We need a cover for the motor side of a robot's shoulder, 25 a year. It closes an egg-shaped rim on the casting: R94 round the joint axis and R72 round a point 90 mm below it, joined by hollow R260 arcs. Take the axis and the rim plane as datum.

M4 threads lie at 78.5 mm up and ±15.3 mm across, 17 mm below the rim plane, and at 126 mm down and ±49 mm across, level with it. The servo inside is 97 mm across up to 12.5 mm above the rim, and 85 mm up to 32.5 mm; its 42 mm neck goes on to 39.1 mm. A separate cap snaps into a 54 mm opening on the axis, in a wall 3 mm thick. The cover carries no load beyond knocks and a leaning hand, in oil mist. It comes off for service.

At 25 a year a mould for a shell of 256 × 188 mm would never pay, so I print it in PA12 and paint it. The wall is 3 mm throughout, as the cap's snap needs.

The shell stands 40 mm above the rim. Its inner face is then at 37 mm, 4.5 mm clear of the servo's wide body, while the neck stands in the 54 mm opening and ends 0.9 mm below the outer face. Closing over the neck would make the whole cover deeper.

The walls lean in by 4° and run into a 16 mm edge radius, so that no sharp rim meets a hand. Four bosses reach down to the threads; the upper two go 17 mm below the rim. Each has a well that sinks the screw's head and leaves 4 mm of nylon under it.

The part in CadQuery (millimetres):

```python
"""Near shoulder cover. The joint axis is z, which points outward, with the rim plane at z = 112; x points up."""

import math
import cadquery as cq

CLEAR = {2: 2.4, 3: 3.4, 4: 4.5, 5: 5.5, 6: 6.6, 8: 9, 12: 14}
CAP_HEAD = {2: (3.8, 1.5), 3: (5.5, 2.5), 4: (7, 3), 5: (8.5, 4), 6: (10, 5), 8: (13, 6), 12: (18, 10)}  # ISO 4762: head, key
SKIN = 3  # wall of the printed covers


def polar(radius, angle):
    return radius * math.cos(math.radians(angle)), radius * math.sin(math.radians(angle))


EGG = ((0, 0), 94, (-90, 0), 72, 260)  # two circles and the waist between them
CHEEK_FLOOR = 87
CHEEK_OUT = 112
SHOULDER_COVER = 40
DRUM_LIP = 8
DRUM_PCD = 160
SHOULDER_TOP_SCREWS = [polar(DRUM_PCD / 2, a) for a in (-11, 11)]
SHOULDER_LOW_SCREWS = [(-126, y) for y in (-49, 49)]
CAP_D = 64


def waisted(outline, low, grow=0.0):
    """Two circles joined by hollow arcs, grown all round."""
    a, ra, b, rb, waist = outline
    a, b = cq.Vector(*a), cq.Vector(*b)
    span, along = (b - a).Length, (b - a).normalized()
    run = ((ra + waist) ** 2 - (rb + waist) ** 2 + span**2) / (2 * span)
    rise = math.sqrt((ra + waist) ** 2 - run**2)
    left, right = [a + along * run + cq.Vector(-along.y, along.x) * (side * rise) for side in (1, -1)]
    middle = (a + b) * 0.5

    def on(centre, r, toward):
        return centre + (toward - centre).normalized() * (r + grow)

    start = on(a, ra, left)
    return (
        cq.Workplane("XY", origin=(0, 0, low))
        .moveTo(start.x, start.y)
        .threePointArc(a - along * (ra + grow), on(a, ra, right))
        .threePointArc(right + (middle - right).normalized() * (waist - grow), on(b, rb, right))
        .threePointArc(b + along * (rb + grow), on(b, rb, left))
        .threePointArc(left + (middle - left).normalized() * (waist - grow), start)
        .close()
    )


def rod(d, low, high, at=(0, 0)):
    return cq.Workplane("XY", origin=(*at, low)).circle(d / 2).extrude(high - low)


def well_radius(screw):
    return CAP_HEAD[screw][0] / 2 + 0.6


def screw_wells(cover, shell, seats, screw, floor=4):
    """Bosses in a cover that reach down to their seats, each with a well for the screw's head."""
    head = CAP_HEAD[screw][0]
    for x, y, z in seats:
        cover = cover.union(rod(head + 5, z, z + 90, (x, y)).intersect(shell))
    for x, y, z in seats:
        cover = cover.cut(rod(CLEAR[screw], z - 1, z + floor + 1, (x, y)))
        cover = cover.cut(rod(2 * well_radius(screw), z + floor, z + 90, (x, y)))
    return cover


def pillow(outline, low, height, edge, inset=0.0):
    """The body of a side cover: drafted walls and a full round edge."""
    return (
        waisted(outline, low, -inset)
        .extrude(height - inset, taper=4)
        .faces(">Z")
        .edges()
        .fillet(edge - inset)
    )


shell, top = pillow(EGG, CHEEK_OUT, SHOULDER_COVER, 16), CHEEK_OUT + SHOULDER_COVER
seats = [(*p, CHEEK_FLOOR + DRUM_LIP) for p in SHOULDER_TOP_SCREWS] + [(*p, CHEEK_OUT) for p in SHOULDER_LOW_SCREWS]

cover = shell.cut(pillow(EGG, CHEEK_OUT, SHOULDER_COVER, 16, SKIN))
for x, y, z in seats[:2]:
    cover = cover.union(rod(12, z, CHEEK_OUT, (x, y)))
cover = screw_wells(cover, shell, seats, 4)
cover = cover.cut(rod(CAP_D - 10, top - SKIN, top))

result = cover
```
